An encoder's housing rides on a motor shaft through its own small bearings, and this part keeps it from turning with the shaft while letting it follow up to 0.2 mm of axial movement and a few hundredths of run-out. It joins two fixed posts, with M3 screws at Y ±37 mm from the shaft axis, to two pads on the housing, with M3 screws at X ±27; posts and pads face each other and end at nearly the same height. The housing's nose, 23.4 mm across, passes through the middle; the bearings drag with about 0.01 N m, and the housing may not turn by even 10 arc seconds. Needed: 10,000 a year.

A flat spring does this without play or wear. It is stamped from hard 301 strip, 0.3 mm thick, in a progressive die.

Each screw eye, 7 mm across, hangs in the middle of a leaf 1.5 mm wide, freed from the plate by a slit. The leaves lie square to the radius, so a twist of the housing pulls along them. The drag is 0.01 / 0.074 = 0.14 N at each post and stretches the leaves by about 0.01 µm, far below 10 arc seconds. Axial movement bends them across their 0.3 mm thickness, which is 25 times softer than bending them across their width.

The 27 mm hole leaves almost 2 mm all round the housing's nose. Round the eyes the slits widen to 10 mm, so the screw seats stay clear of the plate.

CAD program (build123d, mm):

```python
"""Coupling. The encoder's stator coupling: two leaves go to the posts and two to the housing. They are stiff against turning, and bend for run-out and growth of the shaft."""

import math
from build123d import *

CLEARANCE = {2: 2.2, 2.5: 2.9, 3: 3.4, 4: 4.5, 5: 5.5, 8: 9, 10: 11}
SPRING_T, SPRING_HOLE_D, SPRING_CORNER, SPRING_R, LEAF_W, LEAF_REACH, SLIT_W, EYE_D, EYE_ROOM_D = 0.3, 27, 22, 3, 1.5, 17, 1.5, 7, 10
MOUNT_PCD = 74
MOUNT_M = 3
SPRING_PCD = 54


def polar(radius, angle):
    return radius * math.cos(math.radians(angle)), radius * math.sin(math.radians(angle))


def circle_of(pcd, count, first):
    return [polar(pcd / 2, first + k * 360 / count) for k in range(count)]


MOUNT_SCREWS = circle_of(MOUNT_PCD, 2, 90)
SPRING_SCREWS = circle_of(SPRING_PCD, 2, 0)


def polygon(points, plane=Plane.XY):
    """A sketch through (x, y) corners; a third number rounds that corner."""
    with BuildSketch() as sketch:
        with BuildLine():
            Polyline(*[p[:2] for p in points], close=True)
        make_face()
        for x, y, radius in (p for p in points if len(p) == 3):
            fillet(sketch.vertices().sort_by_distance((x, y, 0))[0], radius)
    return plane * sketch.sketch


def discs(spots, d, z=0):
    with BuildSketch(Plane.XY.offset(z)) as sketch:
        with Locations(*spots):
            Circle(d / 2)
    return sketch.sketch


def spring_slit(eye):
    """The slit that frees a leaf from the middle of the plate; the leaf's eye lies on Y, so far out."""
    with BuildSketch() as slit:
        with Locations((0, eye)):
            Circle(EYE_ROOM_D / 2)
            with Locations((0, -LEAF_W / 2)):
                Rectangle(2 * EYE_ROOM_D, EYE_ROOM_D, align=(Align.CENTER, Align.MIN), mode=Mode.SUBTRACT)
            with Locations((0, -(LEAF_W + SLIT_W) / 2)):
                SlotOverall(2 * LEAF_REACH, SLIT_W)
            Circle(EYE_D / 2, mode=Mode.SUBTRACT)
    return slit.sketch


x, y = (SPRING_PCD + LEAF_W) / 2, (MOUNT_PCD + LEAF_W) / 2
with BuildPart() as spring:
    with BuildSketch() as plate:
        quarter = [(x, SPRING_CORNER, SPRING_R), (SPRING_CORNER, y, SPRING_R)]
        add(polygon([(i * u, j * v, r) for i, j in ((1, 1), (-1, 1), (-1, -1), (1, -1)) for u, v, r in quarter[::i * j]]))
        add(discs(MOUNT_SCREWS + SPRING_SCREWS, EYE_D))
        for pcd, first in ((MOUNT_PCD, 0), (SPRING_PCD, 90)):
            with PolarLocations(0, 2, first):
                add(spring_slit(pcd / 2), mode=Mode.SUBTRACT)
        fillet([v for v in plate.vertices() if any(abs(math.dist((v.X, v.Y), eye) - EYE_D / 2) < 0.01 for eye in MOUNT_SCREWS + SPRING_SCREWS)], 0.5)
        add(discs(MOUNT_SCREWS + SPRING_SCREWS, CLEARANCE[MOUNT_M]), mode=Mode.SUBTRACT)
        Circle(SPRING_HOLE_D / 2, mode=Mode.SUBTRACT)
    extrude(amount=SPRING_T)

result = spring.part
```
